One of four legs under a vibration isolation table. It houses a rubber isolator and limits how far the top can move. Heights are from the leg's lower end.

1. A seat for the rubber is fixed inside, its top at 394 mm. The rubber needs 170 mm of free width.
2. A 200 mm square plate lies on the rubber, at 494 mm before any load; the bare top settles 4 mm. It must land on the leg after sinking 25 mm.
3. Stops hang beside two adjacent faces, 110 mm from the leg's axis. They must touch after 10 mm of sway.
4. An M8 screw enters the middle of each of these faces at 449 mm. From there it needs 4 mm upward, 25 mm downward and 10 mm sideways.
5. A tie bar joins each of these faces with two M12 bolts, at 105 and 209 mm. Its end plate covers 62 x 140 mm. A tapped plate behind the wall must be fixed from outside, under that end plate.
6. Load: 5,000 N downward, 1,000 N upward at each M8 screw.
7. 1,200 a year.

The stops fix the outside at 200 mm square and the landing plate fixes the height at 469 mm. Stock square tube in S235 gives both with one saw cut. A 5 mm wall leaves a 190 mm bore, 20 mm more than the rubber needs. Strength does not decide: 5,000 N on about 3,840 mm² is 1.3 MPa.

Each M8 screw gets a round 40 mm window centred at 437 mm, 12 mm below the screw. That leaves 4 mm upward, 28 mm downward and 10.6 mm sideways with the rubber unloaded. A 12 mm bridge of wall remains between window and rim. If the screw pulls it up with 1,000 N, it sees at most 1,000 × 40 / 4 / 120 = 83 MPa.

Each joint has four 13.5 mm holes in line. The outer two, 104 mm apart, pass the bolts. The inner two, 40 mm apart, take plug welds that hold the tapped plate. They are dressed flush and disappear under the bar's end plate. One drill size serves all eight holes.

CAD program (FreeCAD, mm):

```python
"""Leg."""

import FreeCAD as App
import Part
from FreeCAD import Vector

TOP_T = 200
WORK_Z = 785
UNDER_Z = WORK_Z - TOP_T
PLATE_T = 8
FLOAT = 25
RISE = 4
KEEP_D = 8
KEEP_DOWN = 45
WINDOW_D = 40
LOAD_Z = UNDER_Z - PLATE_T
WINDOW_Z = LOAD_Z - KEEP_DOWN + RISE - (WINDOW_D - KEEP_D) / 2
LEG_W, LEG_R = 200, 10
LEG_WALL = 5
BASE_Z = 75
PLUG_SPAN = 40  # two plug welds under each flange hold the nut plate, and are dressed flush
LEG_Z = BASE_Z + PLATE_T
LEG_H = LOAD_Z - FLOAT - LEG_Z
BAR_Z = 240
BOLT_HOLE = 13.5
BOLT_SPAN = 104


def rounded_bar(width, radius, length):
    bar = Part.makeBox(width, width, length, Vector(-width / 2, -width / 2, 0))
    upright = [e for e in bar.Edges if e.BoundBox.ZLength > length / 2]
    return bar.makeFillet(radius, upright)


def square_tube(width, wall, radius, length):
    return rounded_bar(width, radius, length).cut(rounded_bar(width - 2 * wall, radius - wall, length))


def inner_faces(half, z):
    """The two sides of a leg that look toward its neighbours, each with its z outward."""
    return [App.Placement(Vector(half, 0, z), App.Rotation(Vector(0, 1, 0), 90)),
            App.Placement(Vector(0, half, z), App.Rotation(Vector(1, 0, 0), -90))]


BOLT_PAIR, PLUG_PAIR = ([way * span / 2 for way in (-1, 1)] for span in (BOLT_SPAN, PLUG_SPAN))
LEG_HOLES = {BOLT_HOLE: [face for up in BOLT_PAIR + PLUG_PAIR for face in inner_faces(LEG_W / 2, BAR_Z - LEG_Z + up)],
             WINDOW_D: inner_faces(LEG_W / 2, WINDOW_Z - LEG_Z)}

holes = []
for diameter, places in LEG_HOLES.items():
    drill = Part.makeCylinder(diameter / 2, 3 * LEG_WALL, Vector(0, 0, -2 * LEG_WALL))
    holes += [drill.transformed(place.toMatrix()) for place in places]

result = square_tube(LEG_W, LEG_WALL, LEG_R, LEG_H).cut(holes)
Part.show(result)
```
